- Part of the welded lever through which an actuator lifts a mower's deck. It ties an outer cheek plate to the lever's crank plate.
- Datum: the lever's pivot axis and the crank's outer face.
- The cheek's inner face is 40.5 outboard of the datum. Around 50 above the pivot, the cheek reaches from about 29 to 0 ahead of the axis; the crank reaches further on both sides.
- The actuator's pin crosses both plates, 5 ahead of and 76 above the pivot. Its rod, 20 in diameter, swings between them by about 40 degrees and must stay free.
- A tube joins the two plates higher up, 110 above the pivot.
- The actuator pushes forward with up to 1,500 N, 23 outboard of the datum.
- Open to rain and clippings.
- Needed: 800 a year.

Of the push, 1,500 × 23 / 40.5 = 850 N enters the cheek and has to get back to the crank. The tube above the pin takes part of it. By the distances, a tie about 50 mm above the pivot takes the rest, some 500 N.

That force acts forward, so the web lies flat with its width in that direction. It is a plain rectangle, 40.5 mm long to fill the gap, 18 wide and 4 thick. Even if it worked as a cantilever, 500 × 40.5 = 20 N m would give 94 MPa, so S235 is enough.

It sits from 7 to 25 mm ahead of the axis and from 50 to 54 above it. The cheek then stands out past both edges, which leaves a corner for the weld. At least 9 mm remain below the actuator's rod.

Laser cutting gives the length closely, and this length also sets the cheek's distance from the crank during welding.

CAD program (CadQuery, mm):

```python
"""Outer web. The origin is the middle of its underside, 20.25 outboard of the crank's outer face, 16 ahead of the pivot's axis and 50 above it; x runs along its length."""

import cadquery as cq

SIDE_X = 428
RAIL = (30, 50, 2.5)  # width, height, wall
CRANK_T = 8
BUSH = (12, 14, 9, 20, 1)  # bore, outside, length, flange, wall
SHIM = (12.1, 18, 2)  # bore, outside, width: four rings of 0.5 beside the crank, taken out or added there to take up 2 a side of welding tolerance
CRANK_PLAY = 0.5
FORK_W = 16
CRANK_GAP = BUSH[4] + CRANK_PLAY + SHIM[2]
CRANK_OUT = SIDE_X - RAIL[0] - CRANK_GAP
CRANK_IN = CRANK_OUT - CRANK_T
CHEEK_T = 6
CHEEK_X = (CRANK_IN - FORK_W - CHEEK_T, 435)
WEB_T = 4
WEB_W = 18
WEB_L = (CRANK_IN - CHEEK_X[0] - CHEEK_T, CHEEK_X[1] - CRANK_OUT)
length = WEB_L[1]

web = cq.Workplane("XY").box(length, WEB_W, WEB_T, centered=(True, True, False))

result = web
```
